Please design the bottom deck of a 5 inch quadcopter frame. It clamps four arms from below and carries the nose. Datum: middle of the controller stack, y rearward, nose at −y.

- Arms, 17 mm wide at the root, lie on top, 34.5° off x. M3 screws hold them at (±15.25, ±15.25) and (±22.4, ±20.2), with 8.4 mm washers underneath. A second deck closes over the arms, 5.5 mm above yours.
- M3 screws of a smaller stack pass at (±10, ±10).
- Two camera cheeks, 5.6 mm thick, stand on it from y −79 to −57.5, with M3 screws from below at (±13, −74.5) and (±13, −61.5).
- Two 5 mm posts stand at (±12, −29.3), M3.

Each motor pulls up 20 N, 82.5 mm beyond the outer arm screw. Wires chafe on the deck and must not short through it. Outdoor use, damp grass. 5000 a year.

The deck is one flat piece of 2.5 mm phenolic laminate, which insulates, drilled and routed in one outline. An arm's moment at its outer screw is 20 × 82.5 = 1650 N mm. The two decks take it as a couple 8 mm apart, 206 N each, or about 5 MPa over a strip as wide as the arm.

Lobes run out past the outer arm screws and leave about 7 mm from screw centre to edge, so the washers bear fully. Between front and rear lobes the plate draws in to a waist. It ends just behind the rear roots, since nothing stands further back. The nose is 32.8 mm wide, enough for both cheeks, with a blunt rounded front. Four windows on and beside the centre line take out mass. All screw holes are 3.2 mm.

CAD program (CadQuery, mm):

```python
"""Lower plate."""

import math
import cadquery as cq

PLATE_T = 2.5
M3_CLEAR = 3.2
STACK = 30.5  # 30.5 x 30.5 M3 controller stack
MINI_STACK = 20  # 20 x 20 M3 controller stack: its screws pass up through both plates and the arms, and M3 x 12 replace the stack screws
NOSE_POST = (13, -65.8)
FRONT_POST = (12, -29.3)
ARM_ANGLE = 34.5
ARM_COS, ARM_SIN = math.cos(math.radians(ARM_ANGLE)), math.sin(math.radians(ARM_ANGLE))
ARM_SCREW_PITCH = 8.7
ARM_SCREW = (STACK / 2 + ARM_SCREW_PITCH * ARM_COS, STACK / 2 + ARM_SCREW_PITCH * ARM_SIN)
NOSE_HALF = [(0, -82.3, 10), (16.4, -79.6, 3.5)]
LOWER_HALF = [*NOSE_HALF, (16.4, -59, 3), (15, -56, 5), (15, -43, 32), (25, -29, 20), (32.5, -22, 7), (17, -1, 18),
              (33, 23, 7), (20, 31, 7), (8, 17.5, 10), (0, 17.5, 0)]  # behind the front arms
LOWER_WINDOWS = [[(0, -69.3, 2), (6.2, -64.5, 1.5), (0, -48.5, 1.5)], [(0, -27, 1.5), (5, -22.5, 1.5), (0, -14.5, 1.5)]]
LOWER_SLOT = [(9.3, -53.5, 1), (9.3, -37.5, 1), (4, -30.5, 1), (4, -44, 1)]
CAMERA_Y = -64
SIDE_FOOT_HOLES = (-10.5, 2.5)


def both(place):
    """A place on the left and its twin on the right."""
    return [place, (-place[0], place[1])]


def four(place):
    return [(sx * place[0], sy * place[1]) for sy in (-1, 1) for sx in (1, -1)]


STACK_SCREWS, MINI_HOLES = (four((square / 2, square / 2)) for square in (STACK, MINI_STACK))
BUMPER_SCREWS, SIDE_SCREWS = (both((NOSE_POST[0], CAMERA_Y + x)) for x in SIDE_FOOT_HOLES)


def flipped(corners):
    return [(-x, y, r) for x, y, r in corners]


def about_y(half):
    """The whole outline from the half at x >= 0."""
    whole = [*half, *flipped([c for c in reversed(half) if c[0]])]
    return [c for k, c in enumerate(whole) if c[0] or not whole[k - 1][1] == c[1] == whole[(k + 1) % len(whole)][1]]


def rounded(corners):
    """A plate through corners (x, y, radius)."""
    shape = cq.Workplane("XY").polyline([c[:2] for c in corners]).close().extrude(PLATE_T)
    for x, y, radius in corners:
        if radius:
            shape = shape.edges(cq.selectors.NearestToPointSelector((x, y, PLATE_T / 2))).fillet(radius)
    return shape


plate = rounded(about_y(LOWER_HALF))
for window in (*map(about_y, LOWER_WINDOWS), LOWER_SLOT, flipped(LOWER_SLOT)):
    plate = plate.cut(rounded(window))

result = (
    plate.faces(">Z")
    .workplane(origin=(0, 0, PLATE_T))
    .pushPoints([*BUMPER_SCREWS, *SIDE_SCREWS, *both(FRONT_POST), *four(ARM_SCREW), *STACK_SCREWS, *MINI_HOLES])
    .hole(M3_CLEAR)
)
```
